In each digit of a prosthetic hand this part turns a gearmotor's rotation into the stroke of a nut, and holds the nut still when the current is off. Measured along the axis from the rear face of a 6 × 12 × 4.5 mm thrust bearing, positive toward the nut: the motor's 2 mm shaft, with a flat, ends at +0.9 mm; a plain bearing of 9.5 mm bore lies behind the face, with its floor at −3.68 mm and a 1.2 mm key hole at −1.8 mm; a wall with a 4.5 mm hole stands from 4.8 to 6.15 mm; the nut, 7 mm long and threaded M4 × 0.7, moves its centre between 9.7 and 21.0 mm; and a swinging crank passes at 24.3 mm. The pull reaches 1.32 kN, pushes also occur, the thread is greased, and 750 are needed a year.

Thread, journal and collar must run true to each other, so they are turned in one chucking from 420 stainless bought tempered. At the 3.14 mm thread core, 1,320 N gives 170 MPa in plain tension. The lead angle is 3.6°, which locks under load.

- **Collar:** 9.44 mm across and 3.6 mm long. Its front face pulls on the thrust bearing. Its rear face takes pushes on the plain bearing's floor, with 0.08 mm of end play.
- **Journal:** 6.01 mm, a light press in the bearing. It tapers to 4 mm before the wall's hole.
- **Motor end:** a 2 mm bore, 5.2 mm deep, with a cross hole for an M2 set screw 1.8 mm behind the bearing face, in line with the key hole.
- **Free end:** at 23.8 mm it clears the crank by 0.5 mm. The nut overhangs it slightly at the outer end of its travel, where at least 5 mm of full thread still engages.

The part in OpenSCAD (millimetres):

```openscad
// Lead screw. Gripping pulls its collar onto the thrust bearing; a push on the finger's back lays it on the plain bearing's floor.

$fn = 96;

PLAY = 0.03;  // of a running or sliding fit, off the shaft
DOWEL_TIGHT = 0.01;  // of the journal's press fit, over the bearing's bore
SCREW_D = 4;
BEARING_BORE = 6;
SCREW_L = 23.8;
JOURNAL_L = 3;
COLLAR_D = 9.5;
COLLAR_L = 3.6;
SHAFT_BORE = 5.2;
GRUB_Z = -1.8;
SHAFT_D = 2;
eps = 0.01;

// A solid of revolution about Z from [diameter, z] corners.
module turned(corners)
    rotate_extrude()
        polygon([for (c = corners) [c[0] / 2, c[1]]]);

// A hole up from z = 0, with a drill's point.
module pointed_bore(d, depth)
    turned([[0, -eps], [d, -eps], [d, depth], [0, depth + d / 2 / tan(59)]]);

collar = COLLAR_D - 2 * PLAY;
journal = BEARING_BORE + DOWEL_TIGHT;

difference() {
    turned([
        [0, SCREW_L],
        [SCREW_D - 1, SCREW_L],
        [SCREW_D, SCREW_L - 0.5],
        [SCREW_D, JOURNAL_L + 1],
        [journal, JOURNAL_L],
        [journal, 0],
        [collar, 0],
        [collar, -COLLAR_L],
        [0, -COLLAR_L]
    ]);

    translate([0, 0, -COLLAR_L])
        pointed_bore(SHAFT_D, SHAFT_BORE);

    // Grub screw hole, from the axis out through the -x side
    translate([0, 0, GRUB_Z])
        rotate([0, -90, 0])
            cylinder(d = 2, h = COLLAR_D);
}
```
